A pool cleaner's body has a chamber under suction, with a soft pulsing tube inside. This part closes the chamber at the bottom and holds the tube's inlet.

- Datum: the tube's axis, which leans 45° and starts 27 mm above the floor; stations run up it.
- The body's mouth is an oval round that axis, 54 × 45.4 mm at station 31 and widening downward by 0.6° a side. Its flat octagonal base, 105 mm across flats, lies level at 30.4 mm above the floor. The axis starts 7 mm from the octagon's centre, toward the side it leans to.
- A soft foot grips this part against the base, from 28.2 mm up.
- The tube has a flange 40 mm across that seats from below at station 28. Behind it, sealing ribs of 34.8 mm stand at stations 32 and 36.
- The tube's far end, with a rigid ring of 33.4 mm, must pass through from below.
- Suction of 0.3 bar, 0.8 when blocked. Chlorinated water with grit.
- One per cleaner, 30,000 a year.

The part joins a level plate to a slanting socket, which is awkward to machine and easy to mould. ASA keeps it stiff and matches the body.

The plate is an octagon 2.2 mm thick that fills the space between foot and base. From it an oval plug rises into the mouth with 0.1 mm of play a side and ends in a shelf 2.3 mm thick. Under the shelf a funnel with 2 mm walls leads the water to the flange.

The throat has a 34 mm bore and is 10 mm long. It squeezes the ribs by 0.3 to 0.4 mm a side and still lets the 33.4 mm ring through. A lead-in at its lower end starts the ribs. Suction pulls the flange and the plate upward onto their seats, so neither needs a fastener. At 0.8 bar the shelf, 10 mm wide at most, sees about 12 MPa. The two-plate mould opens along the slanted axis.

CAD program (build123d, mm):

```python
"""Inlet plate."""

import math
from build123d import *

LEAN = 45
AXIS_Y, AXIS_Z = 7, 27  # station 0
DRAFT = 0.6
WALL = 2.3
FIT = 0.1  # a side, where one moulding is pushed into another
CORNER_R = 5
PLATE_Z = 28.2
BASE_Z = 30.4
BASE_A = 52.5
BELL_X = 29.5
BELL_Y = 25.2
BELL_FROM = -40
BELL_TO = 31
TUBE_R, BORE_R = 25, 22.5
SEAT_AT, THROAT_R, THROAT_L = 28, 17, 10
SLOPE = math.tan(math.radians(DRAFT))
HEAD = Location((0, AXIS_Y, AXIS_Z), (-LEAN, 0, 0))


def outline(plane, *corners):
    """A closed sketch through corners (u, v), or (u, v, radius) where one is rounded."""
    with BuildSketch() as sketch:
        with BuildLine():
            Polyline(*[corner[:2] for corner in corners], close=True)
        make_face()
        for u, v, radius in (corner for corner in corners if len(corner) == 3):
            fillet(sketch.vertices().sort_by_distance((u, v, 0))[0], radius)
    return plane * sketch.sketch


def profile(*corners):
    """Half a section (radius, height), to be revolved about z."""
    return outline(Plane.XZ, *corners)


def oval(z, half_x, half_y, y=0):
    with BuildSketch(Plane((0, y, z))) as sketch:
        Ellipse(half_x, half_y)
    return sketch.sketch


def octagon(plane, apothem):
    with BuildSketch(plane) as sketch:
        RegularPolygon(apothem, 8, major_radius=False, rotation=22.5)
        fillet(sketch.vertices(), CORNER_R)
    return sketch.sketch


def level(z):
    """The plane at height z above the floor, in the program's coordinates: origin at station 0, z up the tube's axis."""
    return Plane(HEAD.inverse() * Pos(0, 0, z))


def bell(inset):
    """The two end sections of the body's oval base, inset from its outside."""
    flare = (BELL_TO - BELL_FROM) * SLOPE
    return [oval(BELL_FROM, BELL_X - inset + flare, BELL_Y - inset + flare), oval(BELL_TO, BELL_X - inset, BELL_Y - inset)]


# Closes the chamber below and seats the soft tube's flange
inset, shelf = TUBE_R - BORE_R + FIT, SEAT_AT + WALL
with BuildPart() as plate:
    loft(bell(inset))
    split(bisect_by=Plane.XY.offset(shelf), keep=Keep.BOTTOM)
    chamfer(plate.faces().sort_by(Axis.Z)[-1].edges(), 0.6)
    split(bisect_by=level(PLATE_Z + 1), keep=Keep.TOP)
    extrude(octagon(level(PLATE_Z), BASE_A), BASE_Z - PLATE_Z)
    revolve(profile((0, SEAT_AT), (THROAT_R + WALL, SEAT_AT), (THROAT_R + 2, SEAT_AT + THROAT_L), (0, SEAT_AT + THROAT_L)), Axis.Z)
    flare = (SEAT_AT - BELL_FROM) * SLOPE
    half_x, half_y = BELL_X - inset - 2, BELL_Y - inset - 2
    loft([oval(BELL_FROM, half_x + flare, half_y + flare), oval(SEAT_AT, half_x, half_y)], mode=Mode.SUBTRACT)
    revolve(profile((0, SEAT_AT), (THROAT_R + 0.9, SEAT_AT), (THROAT_R + THROAT_L * SLOPE, SEAT_AT + 2), (THROAT_R, SEAT_AT + THROAT_L), (0, SEAT_AT + THROAT_L)), Axis.Z, mode=Mode.SUBTRACT)

result = plate.part
```
